Under a crop-spraying drone hang two spinning-disc atomizers, and each needs a housing that holds the motor and brings liquid to the disc: 3,000 a year. Its underside and the shaft's axis are the datum. The sealed motor, 36 mm across and 44 mm long, gives up to 80 W, is held from below by two M3 screws 9.5 mm either side of the axis, and sends a 5 mm shaft down to a 76 mm disc. Liquid arrives at 7.5 L/min from a valve with an M8 x 1 thread, pointing at the axis 6.5 mm up, and must fall on the disc 12 mm off the axis. From above, a hollow stalk ends 42 mm up, its bore 52.6 mm at the mouth and 52.28 mm 10 mm higher. Its two opposed M3 screws are 5 mm above the mouth, on a line 99° anticlockwise from the valve, seen from above. Pesticide wets everything.

Motor heat, a threaded inlet and a true seat for a fast shaft all point to metal. The cup is turned from 6061-T6 bar, which needs no casting tool at this number, then drilled in a jig and anodised.

The floor is 13 mm thick because the liquid runs inside it. A 7 mm passage comes in from the valve's thread at mid-height, with 3 mm of metal above and below, and a 6 mm hole lets the liquid down 12 mm off the axis.

Outside, the cup is 56 mm across. The 44 mm bore leaves 4 mm of room round the motor. Eighteen 3 mm vents near the top let air through that gap, and three drains in the floor, beside the motor, empty it after rinsing.

A spigot 52 mm across and 10 mm high enters the stalk with 0.3 mm of play a side at the mouth and 0.14 mm at the spigot's top, and takes its two screws.

The part in build123d (millimetres):

```python
"""Atomizer cup."""

from functools import cache
from math import atan2, cos, degrees, radians, sin, tan
from build123d import *

SIDES = (1, -1)  # left, right
ENDS = (-1, 1)  # nose, tail
CORNERS = [(side, end) for end in ENDS for side in SIDES]
CLEAR = {3: 3.4, 4: 4.5, 5: 5.5, 6: 6.6}  # clearance holes


def circle_of(count, r, start=0):
    return [(r * cos(radians(start + 360 * k / count)), r * sin(radians(start + 360 * k / count))) for k in range(count)]


def point(frame, x=0, y=0, z=0):
    return (frame * Pos(x, y, z)).position


def way(frame, x=0, y=0, z=0):
    return (point(frame, x, y, z) - frame.position).normalized()


def facing(origin, z_dir, x_dir=None):
    return Plane(origin, x_dir=x_dir, z_dir=z_dir).location


RAIL_X = 140
RAIL_W = 20
RAIL_OUT = RAIL_X + RAIL_W / 2
FRAME_Z, FRAME_PITCH, FOLD_TILT = 408, 11, 8
ROOT_STATION = 268
FRAME = Pos(0, 0, FRAME_Z) * Rot(X=-FRAME_PITCH)


def on_rail(station, side, end):
    """On the rail's outer face: X outward, Y toward the nose or tail, Z along the fold axis."""
    return Pos(point(FRAME, side * RAIL_OUT, end * station)) * Rot(X=FOLD_TILT) * facing((0, 0, 0), (0, 0, side * end), (side, 0, 0))


ROOTS = [on_rail(ROOT_STATION, *corner) for corner in CORNERS]
PIVOT, ARM_ANGLE, ARM_L, TUBE_OFFSET = (55, -25), 36.5, 554, 34
BASE_FLOOR = -27
ARMS = [root * Pos(*PIVOT) * Rot(Z=ARM_ANGLE) for root in ROOTS]


def arm_tip(arm):
    """On the axis of the drone's arm tube, under the propeller's motor: X outward, Y level."""
    out = way(arm, 1)
    return facing(point(arm, ARM_L, TUBE_OFFSET), Vector(0, 0, 1) - out * out.Z, out)


TIPS = [arm_tip(arm) for arm in ARMS]
CUP_TOP = -152
CUP_D = 56
CUP_H = 42
CUP_FLOOR = 13
DROP = (44, -7)
ATOMIZERS = [tip * Pos(Z=BASE_FLOOR) for tip in TIPS[2:]]
CUPS = [atomizer * Pos(Z=CUP_TOP - CUP_H) * Rot(Z=degrees(atan2(DROP[1], DROP[0]))) for atomizer in ATOMIZERS]
CUT = Mode.SUBTRACT


def outline(corners, r=0):
    """A polygon, its corners rounded by r or by a third number of their own."""
    flat = [corner[:2] for corner in corners]
    turn = sum(a[0] * b[1] - a[1] * b[0] for a, b in zip(flat, flat[1:] + flat[:1]))
    face = Face(Wire.make_polygon(flat if turn > 0 else flat[::-1]))
    for x, y, radius in ((*corner, r)[:3] for corner in corners):
        if radius:
            face = face.fillet_2d(radius, [face.vertices().sort_by_distance((x, y, 0))[0]])
    return face


def disc(d, x=0, y=0):
    return Face(Wire.make_circle(d / 2, Plane((x, y, 0))))


def pad(sketch, start, end, draft=0, on=Plane.XY, mode=Mode.ADD):
    """Extrudes a sketch between two heights over a plane; with draft it narrows toward the end."""
    prism = Solid.extrude(sketch.face(), (0, 0, end - start))
    if draft:
        prism = prism.draft(prism.faces() - prism.faces().filter_by(Plane.XY), Plane.XY, draft if end > start else -draft)
    add((on.location if isinstance(on, Plane) else on) * Pos(Z=start) * prism, mode=mode)


def pocket(sketch, start, end, draft=0, on=Plane.XY):
    pad(sketch, start, end, draft, on, CUT)


def bosses(d, centres, start, end, draft=0, on=Plane.XY, mode=Mode.ADD):
    """Round pads, d across at the start."""
    frame, length = on.location if isinstance(on, Plane) else on, abs(end - start)
    boss = Solid.make_cone(d / 2, d / 2 - length * tan(radians(draft)), length) if draft else Solid.make_cylinder(d / 2, length)
    add([frame * Pos(x, y, start) * Rot(X=180 * (end < start)) * boss for x, y in centres], mode=mode)


def holes(d, centres, start, end, draft=0, on=Plane.XY):
    bosses(d, centres, start, end, draft, on, CUT)


def turned(profile, on=Location(), mode=Mode.ADD):
    """Revolves (radius, height) corners about Z."""
    add(on * Solid.revolve(Plane.XZ * outline(profile), 360, Axis.Z), mode=mode)


CENTRE = [(0, 0)]
STALK_SCREW = CUP_TOP + 5
CUP_INLET, CUP_OUTLET, CUP_SCREWS, CUP_SPIGOT, CUP_INSIDE = 6.5, 12, [(0, 9.5), (0, -9.5)], 10, 22
CUP_SEAM, CUP_VENTS = 24, [Pos(Z=CUP_H - 4) * Rot(Z=turn) * Plane.YZ.location for turn in range(10, 360, 20)]
CUP_DRAINS = circle_of(3, 20, 60)  # beside the sealed motor


def cup_outside():
    return [(CUP_D / 2 - 1, 0), (CUP_D / 2, 1), (CUP_D / 2, CUP_H), (26, CUP_H), (26, CUP_H + CUP_SPIGOT - 0.5), (25.5, CUP_H + CUP_SPIGOT)]


def cup_screw_plane():
    return CUPS[0].inverse() * ATOMIZERS[0] * Pos(Z=STALK_SCREW) * Plane.XZ.location


@cache
def make_atomizer_cup():
    with BuildPart() as cup:
        turned([(4, 0), *cup_outside(), (CUP_INSIDE, CUP_H + CUP_SPIGOT), (CUP_INSIDE, CUP_FLOOR), (4, CUP_FLOOR)])
        holes(CLEAR[3], CUP_SCREWS + CUP_DRAINS, 0, CUP_FLOOR)
        pocket(disc(CUP_D + 2) - disc(CUP_D - 1), CUP_SEAM, CUP_SEAM + 0.8)
        for vent in CUP_VENTS:
            holes(3, CENTRE, CUP_INSIDE - 1, CUP_D / 2, on=vent)
        holes(8, [(0, CUP_INLET)], 30, 19, on=Plane.YZ)  # M8 x 1 for the valve, and the passage to the disc
        turned([(0, CUP_OUTLET - 4.1), (3.5, CUP_OUTLET - 2), (3.5, 30), (0, 30)], Pos(Z=CUP_INLET) * Rot(Y=90), CUT)
        holes(6, [(CUP_OUTLET, 0)], 0, CUP_INLET)
        holes(3, CENTRE, -30, 30, on=cup_screw_plane())
    return cup.part


result = make_atomizer_cup()
```
